A frameless motor comes as a loose magnet ring that must be carried on a hollow steel shaft. The part between them turns at 6,300 rpm and passes 6.7 N m at peak. All positions are from the shaft's shoulder, positive toward the rear.

- Shaft seat: 18.06 mm diameter, from 0 to 3.4 mm. The shaft has a 15 mm bore there.
- Magnet ring: 51 mm bore, from −25.5 to +1.5 mm. It brings its own steel back ring.
- A fixed bearing hub, 29 mm across, reaches into the rotor as far as −9 mm.
- Encoder ring: 37 mm bore, 52 mm outside, 1.6 mm thick, its front face at +5.3 mm. It must run concentric with the shaft.
- The output's encoder ring, 29 mm across, turns inside that one at the output's speed, its front face also at +5.3 mm.
- Rear windings leave 65 mm diameter free, but the motor's leads, from +2.5 mm rearward, leave only 54.6 mm.
- The drive may warm by 60 °C.
- Quantity: 2,400 a year.

Since the magnet ring has its own steel, the cup needn't carry flux and can be light. I turn it from 7075-T6.

It is a sleeve with a web at its rear end, so the fixed bearing hub can reach inside. The sleeve is 50.95 mm outside and 48 mm inside, enough to centre and bond the magnets. A 53 mm collar stops them at +1.5 mm.

The 18 mm bore is pressed on the shaft with 0.06 mm of oversize. That gives about 67 MPa. The bore's 0.3 mm chamfers leave 2.8 mm of its length to bear, and at a friction of 0.12 the grip is 67 × π × 18 × 2.8 × 0.12 × 9 mm = 11.5 N m. Aluminium grows more than steel, so at 60 °C warmer about 9 N m is left, still above 6.7.

The outer part of the web runs back to +5.3 mm as the encoder ring's seat, with a pilot of 36.95 mm, 1 mm high. Inside the pilot the web is recessed to 3.4 mm, which keeps it 1.9 mm clear of the output's encoder ring and saves mass.

The part in build123d (millimetres):

```python
"""Large rotor cup. z = 0 is the drive's mounting face and +z looks to the front; the shaft's shoulder lies at z = -61."""

import math
from dataclasses import dataclass
from build123d import *

BOND = 0.05  # bonded seats
LEAD_IN = 0.4
OUT = 6  # output face above the mounting face
LIP = 2.5  # front wall, which holds the output bearing
RACE_W = 8
STAGE = 5
GEAR_FLOAT = 0.2
CUP_SEAT = 18
ROTOR_CODE = (37, 52)
CODE_GAP = 1.6  # rings to the underside of the board; the shim dishes the bulkhead, and they then run 0.4 from the readers
CODE_T, CODE_HUB = 1.6, (11.6, 3.5)
PCB = 1.6
PLUG_H = 5.2
COVER_H = 10.5


@dataclass(eq=False)
class Drive:
    name: str
    od: float
    race: tuple  # crossed roller bearing, bore and outside
    gears: float  # length of the two planetary stages
    teeth: tuple  # module, and teeth of both suns; the planets have 1.5 and the ring 4 times as many
    faces: tuple  # width of the second stage's planets, and thickness of the first stage's carrier
    stator: float
    stack: float
    coil: float  # height of the end windings
    air: float  # bore of the stator
    rotor: float  # bore of the magnet ring
    case_pcd: float
    case_m: int
    case_screws: int
    out_pcd: float
    out_m: int
    pilot: float
    way: float  # hole in the link, through which the lead's plug passes
    dowel: float
    cheek: float  # thickness of a fork's cheeks
    support: str  # ball bearing behind the drive in a fork
    torque: tuple  # motor, rated and peak N m
    speed: float  # at the output, rad/s

    def __post_init__(self):
        self.case_angles = range(0, 360, 360 // self.case_screws)
        self.flange = self.race[0] + 4
        self.seal = self.flange + 6
        self.spigot = self.seal + 4
        self.tie_pcd = (self.od + self.stator) / 2
        self.sun = math.prod(self.teeth)
        self.ring = (STAGE - 1) * self.sun
        self.z_race = -LIP - RACE_W
        self.z_second = self.z_race - 1.5 - self.faces[0]  # back of the second stage's planets
        self.z_first = self.z_second - GEAR_FLOAT - self.faces[1]  # front of the first stage's planets
        self.z_gears = self.z_race - self.gears
        self.z_rim = self.z_gears - 1.5  # between bulkhead and motor housing
        self.z_wall = self.z_gears - 2.5
        self.z_iron = self.z_wall - 1 - self.coil
        self.z_stack = self.z_iron - self.stack
        self.z_hub = (self.z_iron + self.z_stack) / 2 - 3
        self.z_board = self.z_stack - self.coil - 3.5
        self.z_code = self.z_board + CODE_GAP + CODE_HUB[1]  # back of the rotor shaft
        self.z_web = self.z_board + 8.5
        self.z_plug = self.z_board - PCB - PLUG_H / 2
        self.z_back = self.z_board - COVER_H
        self.length = OUT - self.z_back
        self.half = (self.length + 1) / 2  # middle of a fork to either cheek
        self.eye = self.out_pcd / 2 + 8  # radius of a cheek round the axis


LARGE = Drive("Large", od=96, race=(60, 76), gears=18, teeth=(0.7, 24), faces=(8.5, 2), stator=85, stack=23, coil=5.5, air=63, rotor=51, case_pcd=88, case_m=4, case_screws=10,
              out_pcd=46, out_m=5, pilot=30, way=24, dowel=6, cheek=8, support="6804", torque=(2.4, 6.7), speed=26)


def profile(*points, edge=LEAD_IN):
    """Half section of a turned piece through (diameter, z) points, with its square outside corners chamfered."""
    corners = [Vector(d / 2, z) for d, z in points]
    turn = sum(a.cross(b).Z for a, b in zip(corners, corners[1:] + corners[:1]))
    outline = []
    for a, b, c in zip(corners[-1:] + corners, corners, corners[1:] + corners[:1]):
        u, v = (b - a).normalized(), (c - b).normalized()
        cut = min(edge, 0.4 * (b - a).length, 0.4 * (c - b).length)
        square = edge and b.X > 0 and abs(u.dot(v)) < 0.01 and u.cross(v).Z * turn > 0
        outline += [b - u * cut, b + v * cut] if square else [b]
    return Plane.XZ * Face(Wire.make_polygon(outline))


d = LARGE

back, pilot, recess = d.z_board + CODE_GAP + CODE_T, ROTOR_CODE[0] - BOND, ROTOR_CODE[0] - 2.5
with BuildPart() as cup:
    revolve(profile((d.rotor - 3, d.z_iron + 2), (d.rotor - BOND, d.z_iron + 2), (d.rotor - BOND, d.z_stack - 2), (d.rotor + 2, d.z_stack - 2),
                    (d.rotor + 2, back), (pilot, back), (pilot, back - 1), (recess, back - 1), (recess, d.z_code), (CUP_SEAT, d.z_code),
                    (CUP_SEAT, d.z_web), (d.rotor - 3, d.z_web), edge=0.3), Axis.Z)

result = cup.part
```
